The column of a robot arm must turn 370° and then be stopped, 1 to 3° beyond each end. A fixed stop would block part of the turn, so a loose part is dragged along between column and foot. Radii are from the turning axis.

- Foot: a flat top with a 2 mm slide ring on it. Two 20 mm pins stand 150° apart on radius 182.5 and rise 11 above the slide ring.
- Inside: a fixed hub of radius 160. Above: a turning case, 13 over the slide ring, out to radius 205.
- Column: two buffers, centred on radius 239.5, whose faces first touch 25.4° to either side of their block's middle.
- Two anvils, 20 thick and 20° wide, from radius 212 to 259, are welded above and below the part where the buffers strike.
- Cables run from radius 288 outward.
- Force on a buffer: 33 kN in service, about 150 kN once in a runaway.
- Need: 1,500 a year.

Buffers and a 20° wide nose take 2 x (25.4 + 10) = 71° out of the turn. The ring must give back the rest, so two slots let it swing 42° each way: 360 − 71 + 84 = 373°, or 1.6° past each end.

It is a flat ring, 12 thick, from radius 161 to 204. That leaves 1 mm to the hub and 1 mm under the case. The nose reaches radius 264 in its middle and 268 at its corners, 20 short of the cables.

A runaway bends the nose at its root, 72 wide, with 150 kN on a 35.5 mm lever. The stress is 5.33 million / (12 x 72² / 6) = 514 MPa. Mild or structural steel would yield, so it is wear plate of 450 HB, laser-cut and preheated before the anvils are welded on.

Both pins meet their slots' ends together. If they share the blow evenly, each takes 150 x 239.5 / 182.5 / 2 = 98 kN, which presses the slot's end with about 450 MPa. The pin nearer the nose takes more, as the other is reached only through the strips beside the slots. If it takes the whole blow, that is 197 kN and about 900 MPa, still below the 1,100 or so at which this plate yields. The slots are 21 wide and leave 11 mm of ring on each side.

The part in build123d (millimetres):

```python
"""Stop ring, with its underside on z = 0 and its nose toward +X. It lies on the foot's slide ring, under the turning case. The column's buffers take its nose along until the slots' ends meet the pins, so the column stops after more than a turn"""

import math
from build123d import *

STOP_RING = (161, 204, 12)
STOP_NOSE = (264, 10)
STOP_SWING = 42
STOP_PIN = (20, 80, 67)
STOP_PIN_R = 182.5
STOP_PIN_ANGLE = 75


def outline(corners, radius=0):
    """A face from corners (u, v) or (u, v, own radius)."""
    clockwise = sum(a[0] * b[1] - a[1] * b[0] for a, b in zip(corners, [*corners[1:], corners[0]])) < 0
    with BuildSketch() as sketch:
        Polygon(*[c[:2] for c in corners[::-1 if clockwise else 1]], align=None)
        for corner in corners:
            if r := corner[2] if len(corner) > 2 else radius:
                fillet(sketch.vertices().sort_by_distance((*corner[:2], 0))[0], r)
    return sketch.face()


def wedge(near, far, half_angle, more=0, radius=0):
    """From x = near to far, with flanks that point at the origin, or lie so much further out."""
    return outline([(x, s * (x * math.tan(math.radians(half_angle)) + more)) for x, s in ((near, -1), (far, -1), (far, 1), (near, 1))], radius)


with BuildPart() as stop:
    with BuildSketch() as plan:
        Circle(STOP_RING[1])
        add(wedge(STOP_RING[0], *STOP_NOSE))
        fillet(plan.vertices().filter_by(lambda v: STOP_RING[0] < v.X < STOP_RING[1] and abs(v.Y) > 1), 5)
        Circle(STOP_RING[0], mode=Mode.SUBTRACT)
        for angle in (STOP_PIN_ANGLE, 360 - STOP_PIN_ANGLE):
            SlotArc(Edge.make_circle(STOP_PIN_R, Plane.XY, angle - STOP_SWING, angle + STOP_SWING), STOP_PIN[0] + 1, mode=Mode.SUBTRACT)
    extrude(amount=STOP_RING[2])

result = stop.part
```
